The last piece of a robot arm is a Ø63 metal tube. Around it we want a housing for two fittings that connect a gripper. z runs along the tube toward the tool.

The coupling's ring reaches up to z = 9.5, and a Ø70 rim up to z = 14. The tool face at z = 51 must stay clear. The tube has two Ø6 cable holes at z = 36, on opposite sides.

On one side comes a panel socket, pointing straight out from its hole: shank Ø6.9, 10 mm long, collar Ø9.6. On the other side a 2 to 3 mm lead comes in through an elbow gland. Its Ø6 shank, 5 mm long, points toward the tool; its Ø7.6 body hangs 9 mm below, with a nut to the side. From there the lead turns into the hole.

The load is hand plugging and the odd knock. Splashes occur. We make 100 a year.

Two fittings point in different directions and the lead needs a hidden bend. At 100 a year a mould doesn't pay, so the shroud is printed in resin. It slides over the tube with a Ø63.3 bore, which leaves 0.15 mm for adhesive.

The body is Ø77, set 5 mm off centre toward the socket. That side is nearly 12 mm thick and takes the 10 mm shank, which ends 1.5 mm short of the tube. A small flat seats the collar. The opposite wall is only 1.85 mm.

There a lobe carries the gland, 37.5 mm from the axis, so the gland's body clears the tube by 2.2 mm. A pocket 5 mm wide above the shank lets the lead turn into the side hole. The back edge is cut away at 22° under the lobe, to make room for the gland and its nut.

The body runs from z = 14 to 48, clear of the coupling's ring and 3 mm short of the tool face. Its nose is bevelled and carries nine small dimples.

The part in CadQuery (millimetres):

```python
"""Tool shroud."""

import math
import cadquery as cq

TOOL_R = 31.5
TOOL_PORT_Z = 36
SHROUD_R, SHROUD_SHIFT, SHROUD_FROM, SHROUD_EDGE, SHROUD_TO, SHROUD_NOSE_R = 38.5, 5, 14, 41.5, 48, 32.8
SHROUD_SLANT_X, SHROUD_SLANT, DIMPLES, DIMPLE_R, DIMPLE_SHARE = 10, 22, 10, 1, 0.6
LOBE_FROM, LOBE_EDGE, LOBE_X, LOBE_R, LOBE_FOOT = 25, 38, 37.5, 5.5, (22, 20)
GLAND_R = 3
GLAND_SHANK = 5
SOCKET_X = -43


def lobe_plan(x):
    """The lobe for the gripper's lead, with its round end centred at x."""
    return (
        cq.Workplane("XY", origin=(0, 0, LOBE_FROM))
        .moveTo(LOBE_FOOT[0], -LOBE_FOOT[1])
        .lineTo(x + 0.6 * LOBE_R, -0.8 * LOBE_R)
        .threePointArc((x + LOBE_R, 0), (x + 0.6 * LOBE_R, 0.8 * LOBE_R))
        .lineTo(*LOBE_FOOT)
        .close()
    )


shroud = (
    cq.Workplane("XY", origin=(-SHROUD_SHIFT, 0, SHROUD_FROM))
    .circle(SHROUD_R)
    .extrude(SHROUD_EDGE - SHROUD_FROM)
)

# bevelled nose
nose = (
    cq.Workplane("XY", origin=(-SHROUD_SHIFT, 0, SHROUD_EDGE))
    .circle(SHROUD_R)
    .workplane(offset=SHROUD_TO - SHROUD_EDGE)
    .moveTo(SHROUD_SHIFT, 0)
    .circle(SHROUD_NOSE_R)
    .loft(ruled=True)
)
shroud = shroud.union(nose)

# the back is cut away under the lobe
slant_run = SHROUD_R
slant_rise = slant_run * math.tan(math.radians(SHROUD_SLANT))
slant = (
    cq.Workplane("XZ", origin=(SHROUD_SLANT_X, 0, SHROUD_FROM))
    .polyline([(0, 0), (slant_run, 0), (slant_run, slant_rise)])
    .close()
    .extrude(SHROUD_R + 1, both=True)
)
shroud = shroud.cut(slant)

lobe_top = (
    cq.Workplane("XZ")
    .polyline([
        (TOOL_R, SHROUD_EDGE + 2.5),
        (LOBE_X + LOBE_R + 1, LOBE_EDGE),
        (LOBE_X + LOBE_R + 1, SHROUD_TO),
        (0, SHROUD_TO),
        (0, SHROUD_EDGE + 2.5),
    ])
    .close()
    .revolve(360, (0, 0, 0), (0, 1, 0))
)
lobe = lobe_plan(LOBE_X).extrude(SHROUD_TO - LOBE_FROM).cut(lobe_top)
shroud = shroud.union(lobe)

# dimples round the nose
dimples = (
    cq.Workplane("XY", origin=(-SHROUD_SHIFT * (1 - DIMPLE_SHARE), 0, SHROUD_EDGE + DIMPLE_SHARE * (SHROUD_TO - SHROUD_EDGE)))
    .polarArray(SHROUD_R - DIMPLE_SHARE * (SHROUD_R - SHROUD_NOSE_R) + 0.5, 360 / DIMPLES, 360 / DIMPLES, DIMPLES - 1, fill=False)
    .sphere(DIMPLE_R, combine=False)
)
shroud = shroud.cut(dimples)

# room for the lead to turn
lead_room = cq.Workplane("XY", origin=(TOOL_R - 1, 0, LOBE_FROM + GLAND_SHANK)).box(
    LOBE_X - TOOL_R + 3, 5, TOOL_PORT_Z + 1.5 - LOBE_FROM - GLAND_SHANK, centered=(False, True, False)
)
shroud = shroud.cut(lead_room)

bore = cq.Workplane("XY", origin=(0, 0, SHROUD_FROM)).circle(TOOL_R + 0.15).extrude(SHROUD_TO - SHROUD_FROM)
gland = cq.Workplane("XY", origin=(LOBE_X, 0, LOBE_FROM)).circle(GLAND_R + 0.05).extrude(GLAND_SHANK + 1)
socket_side = cq.Workplane("YZ", origin=(SOCKET_X, 0, TOOL_PORT_Z))
socket = socket_side.circle(7 / 2).extrude(-SOCKET_X - TOOL_R + 1)
socket_head = cq.Workplane("YZ", origin=(SOCKET_X, 0, TOOL_PORT_Z)).circle(10 / 2).extrude(-3)

result = shroud.cut(bore).cut(gland).cut(socket).cut(socket_head)
```
